A wiping arm in a wet chamber hangs from a plastic slide and swings ±90° about this fixed post; 20,000 a year. Downward from the slide's underside come a 1 mm washer that carries the slide, a 12 mm lip seal at 2.5 to 6.5 mm, 12 × 21 × 5 mm ball bearings at 7.5 and 24.5 mm with two parts between them, a spring hub that must not turn on the post and, at 21.6 to 23.2 mm, a gear wheel of 14.65 mm bore that must turn freely on it, and a 16 × 12 × 4 mm ring magnet that ends at 35 mm, close to its sensor; upward, the slide is 14.5 mm thick under a 6 mm nut, M12 × 1. The arm weighs about 0.6 kg with its centre about 70 mm out, is pushed sideways with 5 N at 125 mm out and 68 mm down, and is driven with up to 2.5 N m, and a cable's plug needs an 8 mm passage right through.

Bearings, seal and magnet all fit 12 mm, so the post is a 12 mm tube with an 8 mm bore, 56.5 mm long. It is turned from 303 stainless, which cuts freely and stands the damp.

A 14.5 mm collar keeps the bearings 12 mm apart. Two flats on it, 12.5 mm across, hold the spring hub. They end 3 mm above the collar's lower end, so that the gear wheel turns on a full round. A groove under the lower bearing takes a circlip, and the arm's weight hangs on that.

From 1 mm below the slide up to the tip, two flats 10 mm across stop the post from turning. Their lower ends are shoulders for the washer, so the nut clamps the slide against steel.

The flats leave 1 mm of wall over the bore, the weakest section. Bending of under 1 N m gives less than 10 MPa there, and 2.5 N m of twist about 18 MPa. Both are small for this steel.

CAD program (OpenSCAD, mm):

```openscad
// Swing post, tip up (+z); the slide's underside lies at z = 10.5.

$fn = 96;

SLIDE_FOOT = 8.5;
LINK_GAP = 2;
LINK_BOTTOM = -19;
POST_D = 12;
POST_BORE = 8;
POST_FOOT = -24.5;
POST_TIP = 32;
POST_FLATS = 10;
POST_COLLAR_D = 14.5;
POST_COLLAR = [-14, -2];
POST_COLLAR_FLATS = 12.5;
HUB_FOOT = -11;
CLIP_GROOVE = 11.5;
CLIP_GROOVE_W = 1.1;
WASHER_T = 1;
eps = 0.01;

// The outside from foot to tip, as (radius, z); the tip is threaded M12 x 1.
function post_profile() =
    let (r = POST_D / 2, collar = POST_COLLAR_D / 2)
    [
        [r - 0.4, POST_FOOT], [r, POST_FOOT + 0.4],
        [r, POST_COLLAR[0]], [collar, POST_COLLAR[0]],
        [collar, POST_COLLAR[1]], [r, POST_COLLAR[1]],
        [r, POST_TIP - 0.6], [r - 0.6, POST_TIP]
    ];

// their lower edges
POST_GROOVE = LINK_BOTTOM - CLIP_GROOVE_W;
POST_FLATS_Z = LINK_GAP + SLIDE_FOOT - WASHER_T;

module clip_groove() {
    translate([0, 0, POST_GROOVE])
        linear_extrude(CLIP_GROOVE_W)
            difference() {
                circle(d = 2 * POST_D);
                circle(d = CLIP_GROOVE);
            }
}

// Cutter for two parallel flats, open at the top.
module flats(across, start, end) {
    for (side = [-1, 1])
        translate([side * (across / 2 + 2), 0, (start + end + eps) / 2])
            cube([4, POST_COLLAR_D, end - start + eps], center = true);
}

module swing_post() {
    difference() {
        rotate_extrude()
            polygon(concat(post_profile(),
                           [[POST_BORE / 2, POST_TIP], [POST_BORE / 2, POST_FOOT]]));
        clip_groove();
        flats(POST_COLLAR_FLATS, HUB_FOOT, POST_COLLAR[1]);
        flats(POST_FLATS, POST_FLATS_Z, POST_TIP);
    }
}

swing_post();
```
